Behind a flat panel 1 to 10 mm thick, this part clamps a plastic bulkhead fitting that sits up to 0.5 mm off centre in a 37 mm hole. From the panel's front face, the fitting has a plain 36 mm land to 1 mm, a ramp down to 33.8 mm at 1.6 mm, and an M36 x 1.5 male thread from 2.3 to 20.9 mm; the part must first slide over an M30 thread, and then engage at least four turns on any panel. Expect acid fumes, a 314 N pull from the tube, an ordinary open spanner and neighbours that leave a 55 mm circle; the yearly need is 5,000, and our moulded walls are sound only to about 4 mm.

Acid fumes point to PFA, and a plain threaded hexagon suits moulding with an unscrewing core. I make it 9 mm thick, with a 1 mm unthreaded lead-in at each face. On a 1 mm panel the front lead-in clears the fitting's ramp, where thread crests would jam, and 4.5 turns still engage. The crests, at 34.4 mm, pass the M30 thread with 2.2 mm a side.

The hexagon is 42.8 mm across flats for a 43 mm or 1-11/16 in spanner, and 49.1 mm over its rounded corners. It leaves 3.4 mm between thread root and flat, but 6.6 mm at the corners, which would void. A 2 mm hole, 6 mm deep from the back, cores each corner and keeps the clamping face whole. Nearly 5 mm of solid remains beside each hole; trial shots must show whether it is sound. The pins that form these holes also stop the nut turning while the core unscrews. The flats have 0.5 degrees of draft.

CAD program (OpenSCAD, mm):

```openscad
// Lock nut. z = 0 is the face that clamps the panel; the back is up, at z = LOCK_L.

$fn = 96;

DRAFT = 0.5;  // on the moulded nuts
POCKET_R = 0.4;
MOUTH_CHAMFER = 0.5;
CORNER_R = 1;
PANEL_D = 36;
PILOT_L = 1;
LOCK_AF = 42.8;  // takes a 1-11/16 in or a 43 mm spanner
LOCK_L = 9;
CORE_D = 2;
CORE_DEEP = 6;
CORE_CIRCLE_D = 42;
eps = 0.01;

module body() {
    hull()
        for (a = [0:60:300])
            rotate([0, 0, a])
                translate([(LOCK_AF / 2 - CORNER_R) / cos(30), 0, 0])
                    cylinder(h = LOCK_L, r1 = CORNER_R, r2 = CORNER_R - LOCK_L * tan(DRAFT));
}

// Drafted pocket with a rounded floor, its mouth at z = 0
module core() {
    floor_r = CORE_D / 2 - CORE_DEEP * tan(DRAFT);
    arc_x = floor_r + POCKET_R * tan(DRAFT) - POCKET_R / cos(DRAFT);
    arc_z = -CORE_DEEP + POCKET_R;
    steps = 16;
    rotate_extrude()
        polygon(concat(
            [[0, -CORE_DEEP]],
            [for (i = [0:steps])
                let (a = -90 + (90 - DRAFT) * i / steps)
                [arc_x + POCKET_R * cos(a), arc_z + POCKET_R * sin(a)]],
            [[CORE_D / 2, 0], [CORE_D / 2, eps], [0, eps]]
        ));
}

module thread() {
    rotate_extrude($fn = 192)
        polygon([
            [0, -eps],
            [PANEL_D / 2 + MOUTH_CHAMFER, -eps],
            [PANEL_D / 2 + MOUTH_CHAMFER, 0],
            [PANEL_D / 2, PILOT_L],
            [PANEL_D / 2, LOCK_L - PILOT_L],
            [PANEL_D / 2 + MOUTH_CHAMFER, LOCK_L],
            [PANEL_D / 2 + MOUTH_CHAMFER, LOCK_L + eps],
            [0, LOCK_L + eps]
        ]);
}

difference() {
    body();
    // The corners are cored from the back against voids
    for (a = [0:60:300])
        rotate([0, 0, a])
            translate([CORE_CIRCLE_D / 2, 0, LOCK_L])
                core();
    // Thread, with a lead-in at each face; the front one also clears the fitting's ramp
    thread();
}
```
